Rear half of a desk robot's inner frame; the front half meets it at y 0. Datum: waist axis, heights above the table.

- Four servos, 20 x 9 x 15.4 mm, centred at y 0, reach 15.5 past their outputs: waist to +x, others down. Output faces: waist, down, at 27; shoulders, outward, x ±16.7, height 63.5; neck, x 7.7, height 85.
- Waist post 22 mm, up to height 22.4, rim to 24.9; takes 1.1 N m of tilt.
- Shoulder hubs: flange 11.2 x 2 from x ±18.55; lug 5.2 wide to radius 8, stopped 77.5° from straight down with 57 N; journal 8.35.
- Neck pin 4 mm, height 85, x -8.4 to -18.4; the frame may bear it as far as -13.7.
- Waist and shoulder servos may carry torque only.
- Board 35 x 22, face at y 10.5, screws at (±14.3, 30.3). Two 2.1 mm cables to hold.
- Body shell inside: radius 20.7 at height 19, 24.3 at 63. Its 2 mm screws pass at (±21.5, 42.5), (±16.2, 21.5) and (0, 60.5).
- Pegs of 2 mm, 2.8 long, plug in: the neck cover's at (0, 72.2), from y 8.5 forward; the side panels' in the seam at height 48.2, from x ±24 inward.
- A lead from the front passes with its plug at (-11, 40).
- 60,000 a year.

The servo pockets and half bearings are open toward the seam, so one core can form them in a single pull. ABS is stiff enough and holds its size.

The pockets have 1.3 mm walls and leave the waist and shoulder servos 0.4 mm of float. Small pads hold only their tails against turning. The loads go to the frame: a half sleeve of 22.2 mm on the post, half bores of 8.55 mm on the journals, and grooves 2.3 mm wide for the hub flanges. The groove's end stops the lug; 57 N on about 5 mm² is 11 MPa.

A 1.6 mm flange ties the pockets together, takes the screws and carries two dowels. Behind, bosses and rests carry the board. Pairs of ribs 2.0 mm apart grip the two cables, and a looser pair guides one of them lower down. Windows let the servo leads through.

CAD program (build123d, mm):

```python
"""Rear frame."""

import functools
import math
from build123d import *

SHOULDER_Z = 63.5
NECK_Z = 85
ARM_RANGE = (-45, 100)  # from pointing ahead; plus is down
OVERRUN = 5  # from the end of a range to its hard stop
WALL = 1.8
RIB = 1.2
DRAFT = 1
SHUT_LEAN = 5
PLAY = 0.1
LEAD_IN = 0.3
SMALL_PILOT = 1.3
SMALL_CLEAR = 1.9
SMALL_BOSS = 3.8
LARGE_CLEAR = 2.3
PRESS_D = 2
PRESS_L = 2.8
SERVO_L, SERVO_W, SERVO_H, SERVO_NOSE = 20, 9, 15.4, 4.5
SERVO_BOSS_D = 8
WAIST_FACE, SHOULDER_FACE, NECK_FACE = 27, 16.7, SERVO_H / 2  # where each case's output face lies along its axis
HARNESS_D, HARNESS_SQUEEZE = 2.1, 0.1  # in the trunk and in the neck: seven cores, each 0.6 over its insulation, of high-flex wire (41 strands of 0.05, FEP) in a TPU sleeve
TRUNK_GUIDE_Z = (27.5, 30.5)
TRUNK_GRIP_Z = (46.6, 49.4)
GUIDE_PLAY = 0.4
NECK_HARNESS_X, NECK_GRIP_Z = 5.2, (65.5, 68.5)
POST_D = 22
SLEEVE_BORE, SLEEVE_D, SLEEVE_FOOT, SLEEVE_LEAD_IN = POST_D + 0.2, 25, 14.5, 0.5  # the frame's bearing on the post
TORSO = ((9, 12), (13, 12.2), (19.5, 15.3), (25.8, 22.3), (29.6, 31.5), (30.7, 41), (29.5, 52), (27.5, 59.5), (25.1, 66.3),
         (23, 70), (20.5, 71.8), (17.5, 72.6), (13, 73), (8, 73.1))
TORSO_SCREWS = [(x * s, z) for s in (-1, 1) for x, z in ((21.5, 42.5), (16.2, 21.5))]
CHEST_SCREW = (0, 60.5)  # draws chest and back onto the frame between the shoulder servos
SIDE_FOOT_Z = 48.2
FRAME_WALL, FRAME_FLANGE, POCKET_PLAY, NECK_PLAY = 1.3, 1.6, 0.15, 0.2
FRAME_ROUND = FRAME_WALL / 2  # of inside corners; outside it is one wall more
FLOAT = 0.4  # waist and shoulder servos float on their splines, so that the frame's bearings take every load but the torque
TORQUE_PADS, TORQUE_PAD_D = [(13, 29.5), (-14.2, 50), (14.2, 50)], 2.4  # these hold their tails
NECK_PADS = [(-5.2, 86.5), (5.2, 86.5)]  # these and one under the neck cover's peg hold the neck servo, clear of the pocket's round corners
POCKET_DEEP, PAD_DEEP = SERVO_W / 2 + FLOAT, SERVO_W / 2 + 0.05
FRAME_BACK = POCKET_DEEP + FRAME_WALL
FRAME_EDGE = ((11.8, 14.9), (19.4, 19), (24, 30), (24.6, 39), (24.6, 43.5), (24, 45.5), (24, 55.3))
NECK_TIE = (-11.2, 90.4)  # holds the halves together over the bore of the neck pin (the idler), beside the way of the flat cable to the head's screen
FRAME_SCREWS = [*((x * s, z) for s in (-1, 1) for x, z in ((21.4, 52.2), (20.4, 32))), NECK_TIE]
FRAME_DOWELS = [(-12, 33), (20.7, 36.8)]
DOWEL_D = 2
FRAME_CABLE_HOLE, FRAME_CABLE_D = (-11, 40), 4.8  # this and the windows let the leads' plugs through
LEAD_WINDOWS = [(-11, 56, 3.6, 6), (11, 56, 3.6, 6), (12, 38, 3.6, 6), (-5, 76, 3.6, 8)]
TRUNK_WINDOW = 9.2
TORSO_BOARD_Y = 10.5
TORSO_BOARD_HOLES, TORSO_BOARD_RESTS = [(-14.3, 30.3), (14.3, 30.3)], [(-8, 48.5), (8, 48.5)]
IDLER_D = 4
IDLER_PLAY = 0.15
IDLER_BOSS_D = 7
IDLER_BOSS_END = 13.7
HUB_FLANGE_D = 11.2
HUB_FLANGE_T = 2
HUB_PLAY = 0.15
HUB_D = 8.35
HUB_STEP = 23
GROOVE_START = SHOULDER_FACE + FLOAT + FRAME_WALL  # the hub's flange runs in a groove of the frame
GROOVE_END = GROOVE_START + HUB_FLANGE_T + 2 * HUB_PLAY
DRUM_R, DRUM_TOP, DRUM_END, NOSE_D = 9.5, 3.9, GROOVE_END + RIB, 10.8
LUG_R = 8
LUG_HALF = 2.6
BEARING_PLAY = 0.2
NECK_SKIRT = 9.6
NECK_WALL = 1.1
NECK_PEG = (0, 72.2)


def tan(degrees):
    return math.tan(math.radians(degrees))


def across(y, way=-1):
    """The upright plane at y. It looks to the front (way -1) or to the back (way 1)."""
    return Plane((0, y, 0), x_dir=(-way, 0, 0), z_dir=(0, way, 0))


def beside(x, z=0):
    """The upright plane at x, with its origin at height z; its axes are y and z."""
    return Plane((x, 0, z), x_dir=(0, 1, 0), z_dir=(1, 0, 0))


def pin(start, way, d, length, draft=0):
    """A round boss or hole, d across at its start, widening by the draft."""
    plane = Plane(start, z_dir=way)
    return Solid.make_cone(d / 2, d / 2 + length * tan(draft), length, plane) if draft else Solid.make_cylinder(d / 2, length, plane)


def pins_y(points, y, length, d, draft=0):
    return [pin((x, y, z), (0, math.copysign(1, length), 0), d, abs(length), draft) for x, z in points]


def block(x, y, z):
    """A box between two values on each axis."""
    return Solid.make_box(*(abs(b - a) for a, b in (x, y, z)), Plane(tuple(min(v) for v in (x, y, z))))


def wedge(plane, u, v, length, draft=DRAFT):
    """A rectangle on the plane, drawn along its normal and narrowing by the draft."""
    def ring(w):
        d = w * tan(draft)
        corners = ((min(u) + d, min(v) + d), (max(u) - d, min(v) + d), (max(u) - d, max(v) - d), (min(u) + d, max(v) - d))
        return Wire.make_polygon([plane.from_local_coords((a, b, w)) for a, b in corners])
    return Solid.make_loft([ring(0), ring(length)], ruled=True)


def wedge_y(x, z, y, length, draft=DRAFT):
    way = 1 if length > 0 else -1
    return wedge(across(y, way), [-way * v for v in x], z, abs(length), draft)


def inset(curve, by, count):
    """Points that lie to the left of a curve in the XY plane."""
    return [curve.position_at(k / count) + Vector(0, 0, 1).cross(curve.tangent_at(k / count)) * by for k in range(count + 1)]


@functools.cache
def profile(outline, depth):
    """A turned body's outline, depth under its skin, in the XY plane."""
    ways = [Vector(1, 0 if outline[0][0] == 0 else 0.02), Vector(-1, 0 if outline[-1][0] == 0 else 0.02)]
    points = inset(Edge.make_spline([Vector(p) for p in outline], ways, scale=False), depth, 36)
    return Edge.make_spline([Vector(round(p.X, 3), p.Y) for p in points], ways, scale=False)


def ends(curve):
    return [Vector(v) for v in curve.vertices().sort_by(Axis.Y)]


def meridian(outline, depth):
    """Half of the body's section, out to that depth."""
    curve = profile(outline, depth)
    a, b = ends(curve)
    corners = [b, *(Vector(0, p.Y) for p in (b, a) if p.X > 1e-6), a]
    return Face(Wire([curve, *(Edge.make_line(p, q) for p, q in zip(corners, corners[1:]))]))


def turned(section, side, arc):
    """A section turned through arc degrees, about the front (side -1), the back (1) or +x (0)."""
    return Solid.revolve((Plane.XZ * section).rotate(Axis.Z, 90 * side - arc / 2), arc, Axis.Z)


@functools.cache
def skin(outline, depth, side, arc=180):
    return turned(meridian(outline, depth), side, arc)


def mouth(start, way, d, lead_in=LEAD_IN):
    """The lead-in of a round hole that begins at start."""
    return pin(start, way, d + 2 * lead_in, lead_in + 0.1, -45)


def harness_ribs(x, play=-HARNESS_SQUEEZE):
    """The spans of two ribs to each side of a harness at x. They grip it, or with play only guide it."""
    return [[x + s * ((HARNESS_D + play) / 2 + t) for t in (0, RIB)] for s in (-1, 1)]


def corners(shape, sense=-1):
    """A solid's sharp edges: the inside ones, or with sense 1 the outside ones."""
    found = {}
    for face in shape.faces():
        for edge in face.edges():
            found.setdefault(edge, []).append(face)
    def sharp(edge, faces):
        a, b = (face.normal_at(edge @ 0.5) for face in (faces[0], faces[-1]))
        return a.get_angle(b) > 30 and shape.is_inside(edge @ 0.5 + (a - b).normalized() * 0.02) == (sense < 0)
    return [edge for edge, faces in found.items() if sharp(edge, faces)]


def one(part):
    solids = part.part.solids()
    assert len(solids) == 1
    return solids[0]


def frame_boxes(side, grow):
    """The servos' rooms in the half on that side, grown by a wall or part of it: the waist's, and the T of shoulders and neck."""
    room, neck, upright = FLOAT + grow, NECK_FACE + NECK_PLAY + grow, (Align.CENTER, Align.MIN)
    with BuildPart() as part:
        with BuildSketch(across(0)):
            with Locations((SERVO_L / 2 - SERVO_NOSE, WAIST_FACE - room)):
                Rectangle(SERVO_L + 2 * room, SERVO_H + 2 * room, align=upright)
            with Locations((0, SHOULDER_Z + SERVO_NOSE - SERVO_L - room)):
                Rectangle(2 * (SHOULDER_FACE + room), SERVO_L + 2 * room, align=upright)
                Rectangle(2 * neck, NECK_Z - SHOULDER_Z + SERVO_L + 2 * room, align=upright)
                if not grow:  # the neck servo stands on a wall between the shoulder servos
                    Rectangle(2 * (SHOULDER_FACE - SERVO_H - FLOAT), NECK_Z - SHOULDER_Z + FLOAT - POCKET_PLAY, align=upright, mode=Mode.SUBTRACT)
        extrude(amount=-side * (POCKET_DEEP + grow))
        add([box.draft(box.faces().filter_by(Plane.XZ, reverse=True), across(0, side), DRAFT) for box in part.solids()], mode=Mode.REPLACE)
        fillet([e for e in corners(part.part) if abs(e.center().X) > NECK_FACE], FRAME_ROUND + FRAME_WALL - grow)
        fillet([e for e in corners(part.part, 1) if abs(e.center().Y) > 1], FRAME_ROUND + grow)
    return part.solids()


SLEEVE_ROOF = WAIST_FACE - FLOAT - FRAME_WALL


def sleeve(side, d, low, high, edge):
    """Half of a round body about the waist, with draft on its ends and its top edge rounded."""
    with BuildPart() as part:
        add(pin((0, 0, low), (0, 0, 1), d, high - low + 1).rotate(Axis.Z, -90 * side))
        split(bisect_by=Plane((0, 0, high), z_dir=(0, -side * tan(0.6), -1)))
        fillet(part.faces().sort_by(Axis.Z)[-1].edges(), edge)
        add(wedge_y((-d, d), (low, high + 1), 0, side * d, 0.6), mode=Mode.INTERSECT)
    return one(part)


def trunk_window():
    """Through the sleeve's roof, at the back."""
    return wedge_y((-TRUNK_WINDOW / 2, TRUNK_WINDOW / 2), (SLEEVE_ROOF - PLAY, WAIST_FACE), FRAME_BACK, SLEEVE_D / 2 + 1 - FRAME_BACK, -SHUT_LEAN)


def drum_top(side):
    """The hub's groove is open in this plane, which looks down and falls away from the seam."""
    return Plane((0, 0, SHOULDER_Z + DRUM_TOP), z_dir=(0, -side * tan(SHUT_LEAN), -1))


def hub_groove(side, s):
    """The room that the hub's flange and lug sweep on side s. Its ends are the arm's hard stops."""
    swing = (ARM_RANGE[1] - ARM_RANGE[0]) / 2 + OVERRUN
    with BuildPart() as part:
        with BuildSketch(beside(-HUB_STEP, SHOULDER_Z)):
            Circle(LUG_R + HUB_PLAY)
            with Locations(Rot(0, 0, side * swing) * Pos(side * (LUG_HALF + DRUM_R), 0)):
                Rectangle(2 * DRUM_R, 4 * DRUM_R, mode=Mode.SUBTRACT)
            Circle(HUB_FLANGE_D / 2 + PLAY)
        extrude(amount=2 * HUB_STEP)
        add(wedge_y((s * GROOVE_START, s * GROOVE_END), (SHOULDER_Z - DRUM_R, SHOULDER_Z + DRUM_R), 0, side * DRUM_R, 0.55), mode=Mode.INTERSECT)
        split(bisect_by=drum_top(side))
    return one(part)


def drum(side, s):
    """The shoulder's bearing on side s: a drum round the hub's groove, and a nose round its journal."""
    with BuildPart() as part:
        add(pin((s * (SHOULDER_FACE + FLOAT), 0, SHOULDER_Z), (s, 0, 0), 2 * DRUM_R, DRUM_END))
        add(wedge_y((s * (GROOVE_START - FRAME_WALL), s * DRUM_END), (SHOULDER_Z - DRUM_R - 1, SHOULDER_Z + DRUM_R), 0, side * DRUM_R, 0.55), mode=Mode.INTERSECT)
        split(bisect_by=drum_top(side))
        add(skin(TORSO, WALL + 0.45, 0, 120).rotate(Axis.Z, 90 - 90 * s), mode=Mode.INTERSECT)
        add(pin((s * GROOVE_END, 0, SHOULDER_Z), (s, 0, 0), NOSE_D, HUB_STEP) & wedge_y((s * GROOVE_END, s * HUB_STEP), (SHOULDER_Z - DRUM_R, SHOULDER_Z + DRUM_R), 0, side * DRUM_R, 0.55))
    return one(part)


def frame_bores(side):
    """All that opens toward the seam beside the pockets. Where a bore leaves the frame, it runs on to a leaning end."""
    def leaning(bore, end, out):
        return bore.split(Plane(end, z_dir=-Vector(out) - Vector(0, side * tan(SHUT_LEAN), 0)))
    def through(start, way, d, length):
        beyond = length + d / 2 * tan(SHUT_LEAN) + PLAY
        return leaning(pin(start, way, d, beyond + d / 2), Vector(start) + Vector(way) * beyond, way)
    bore, edge, wide = SERVO_BOSS_D + 2 * FLOAT, FRAME_EDGE[-1][0], SLEEVE_BORE + 2 * SLEEVE_LEAD_IN
    bores = [sleeve(side, SLEEVE_BORE, SLEEVE_FOOT, SLEEVE_ROOF, FRAME_ROUND), mouth((0, 0, SLEEVE_FOOT), (0, 0, 1), SLEEVE_BORE, SLEEVE_LEAD_IN),
             through((0, 0, SLEEVE_FOOT), (0, 0, -1), wide, 0), pin((0, 0, WAIST_FACE), (0, 0, -1), bore, 2),
             through((NECK_FACE, 0, NECK_Z), (1, 0, 0), SERVO_BOSS_D + 2 * POCKET_PLAY, NECK_PLAY + FRAME_WALL),
             through((-NECK_FACE, 0, NECK_Z), (-1, 0, 0), IDLER_D + IDLER_PLAY, IDLER_BOSS_END - NECK_FACE),
             wedge_y((-1.8, 1.8), (CHEST_SCREW[1] - 1.5, CHEST_SCREW[1] + 1.5), 0, side * POCKET_DEEP), *pins_y([CHEST_SCREW], 0, side * FRAME_BACK, LARGE_CLEAR)]
    for s in (-1, 1):
        bores += [hub_groove(side, s), pin((s * SHOULDER_FACE, 0, SHOULDER_Z), (s, 0, 0), bore, GROOVE_START - SHOULDER_FACE + 0.05),
                  through((s * GROOVE_START, 0, SHOULDER_Z), (s, 0, 0), HUB_D + BEARING_PLAY, HUB_STEP - GROOVE_START),
                  pin((s * edge, 0, SIDE_FOOT_Z), (-s, 0, 0), PRESS_D, PRESS_L + 0.4)]
    return bores


def frame_half(side):
    edge = FRAME_EDGE[-1][0]
    half = block((-40, 40), (0, side * 20), (0, 100))
    with BuildPart() as part:
        with BuildSketch(across(0)) as flange:
            Polygon(*FRAME_EDGE, *((-x, z) for x, z in FRAME_EDGE[::-1]), align=None)
            fillet(flange.vertices(), 1.5)
        extrude(amount=-side * FRAME_FLANGE)
        add(frame_boxes(side, FRAME_WALL))
        add(sleeve(side, SLEEVE_D, SLEEVE_FOOT, WAIST_FACE - FLOAT, FRAME_ROUND + FRAME_WALL))
        fillet([e for e in corners(part.part) if abs(e.center().Y) > FRAME_FLANGE - PLAY], FRAME_ROUND)
        with BuildSketch(across(0)):
            with Locations((NECK_TIE[0] + RIB, NECK_TIE[1] - RIB)):
                RectangleRounded(SMALL_BOSS + 0.4 + 2 * RIB, SMALL_BOSS + 0.4 + 2 * RIB, SMALL_BOSS / 2)
        extrude(amount=-side * FRAME_FLANGE)
        add(pin((-NECK_FACE - 1, 0, NECK_Z), (-1, 0, 0), IDLER_BOSS_D, IDLER_BOSS_END - NECK_FACE - 1) & half)
        for s in (-1, 1):
            add(drum(side, s))
            add(pin((s * edge, 0, SIDE_FOOT_Z), (-s, 0, 0), 2 * PRESS_D + 0.4, edge - SHOULDER_FACE + 0.5) & half)  # socket for the side panel's peg
        add(pins_y([NECK_PEG], side * (NECK_SKIRT - NECK_WALL), side * (FRAME_BACK - NECK_SKIRT + NECK_WALL), 2 * PRESS_D))
        add(frame_boxes(side, 0), mode=Mode.SUBTRACT)
        chamfer(part.faces().filter_by(Plane.XZ).sort_by_distance((0, 0, SHOULDER_Z))[0].inner_wires().edges(), LEAD_IN)
        add(frame_bores(side), mode=Mode.SUBTRACT)
        add(pins_y([*TORQUE_PADS, *NECK_PADS, NECK_PEG], side * POCKET_DEEP, side * (PAD_DEEP - POCKET_DEEP), TORQUE_PAD_D))
        add(pins_y([NECK_PEG], side * NECK_SKIRT, -side * (NECK_WALL + PRESS_L + 0.1), PRESS_D), mode=Mode.SUBTRACT)
        add(pins_y(TORSO_SCREWS, -2, 4, LARGE_CLEAR), mode=Mode.SUBTRACT)
        add(pins_y([FRAME_CABLE_HOLE], -2, 4, FRAME_CABLE_D), mode=Mode.SUBTRACT)
    return one(part)


with BuildPart() as part:
    add(frame_half(1))
    add(trunk_window(), mode=Mode.SUBTRACT)
    add(pins_y(FRAME_DOWELS, 0, -FRAME_FLANGE, DOWEL_D, -4))
    for x, z in TORSO_BOARD_HOLES:
        foot = FRAME_BACK if x > 0 else FRAME_FLANGE
        add(pins_y([(x, z)], TORSO_BOARD_Y, foot - TORSO_BOARD_Y - FRAME_ROUND, SMALL_BOSS, DRAFT))
        add(pins_y([(x, z)], TORSO_BOARD_Y, foot - TORSO_BOARD_Y, SMALL_PILOT + 0.03, -0.55), mode=Mode.SUBTRACT)
    add(pins_y(TORSO_BOARD_RESTS, TORSO_BOARD_Y, FRAME_BACK - TORSO_BOARD_Y - FRAME_ROUND, 2, DRAFT))
    # one pair of ribs leads the trunk harness round with the waist and lets it twist, two pairs grip the harnesses; the board shuts the trunk's in
    for ribs, z in ((harness_ribs(0, GUIDE_PLAY), TRUNK_GUIDE_Z), (harness_ribs(0), TRUNK_GRIP_Z), (harness_ribs(NECK_HARNESS_X), NECK_GRIP_Z)):
        add([block(x, (POCKET_DEEP + PLAY, FRAME_BACK + HARNESS_D + 0.7), z) for x in ribs])
    add(pins_y(FRAME_SCREWS, 0, FRAME_FLANGE, SMALL_CLEAR), mode=Mode.SUBTRACT)
    with BuildSketch(across(FRAME_BACK)):
        for x, z, w, h in LEAD_WINDOWS:
            with Locations((x, z)):
                RectangleRounded(w, h, 1)
    extrude(amount=FRAME_BACK - SERVO_W / 2, mode=Mode.SUBTRACT)

result = one(part)
```
